A pinion stands upright in an actuator, with a loose steel cam on a square just above its teeth. We need a part above the cam that stops it from climbing off the square and limits how far the pinion can rise.

Take heights from the middle of the housing. The cam's upper face is at 16.85 mm. The housing offers a flat face at 24.2 mm, in a round recess of 21 mm, with a 16 mm bush hole in its centre, whose lead-in opens to 16.6 mm at the face. The pinion's shaft between them is 13.96 mm. Leave 0.2 to 0.3 mm of end play.

Air pushes the pinion down, so the only upward load is hand force when the actuator is set on its valve, about 200 N. The part turns with the pinion through 90 degrees, in grease. 3,000 a year.

The part is a plain collar, rubbing lightly against aluminium. Moulded acetal needs no further machining and does not scratch the face.

It is 7.1 mm high, which leaves 0.25 mm of end play. The bore is 14.3 mm at its narrow end, so it turns freely on the shaft. The outside is 20 mm at the foot, inside the 21 mm recess and wide enough to bear outside the bush hole. There, 200 N on about 90 mm² gives 2.2 MPa.

Both walls have 1° of draft. The outside narrows upward and the bore widens downward, so the wide end sits on the cam.

The model, in FreeCAD:

```python
"""Cam spacer. The inner thrust washer: it keeps the cam on its square.

z = 0 is its foot, on the cam, 16.85 mm above the middle of the housing.
"""

import math
import FreeCAD as App
import Part
from FreeCAD import Vector

STEM_D = 14
SPOT_Z = 24.2
GEAR_Z = (-9.5, 10.5)
CAM_T = 6.35
SPACER_Z = GEAR_Z[1] + CAM_T
SPACER_D = 20
END_PLAY = 0.25


def lean(degrees):
    return math.tan(math.radians(degrees))


height, bore = SPOT_Z - SPACER_Z - END_PLAY, STEM_D / 2 + 0.15
spacer = Part.makeCone(SPACER_D / 2, SPACER_D / 2 - height * lean(1), height)
spacer = spacer.cut(Part.makeCone(bore + height * lean(1), bore, height))

result = spacer
Part.show(result)
```
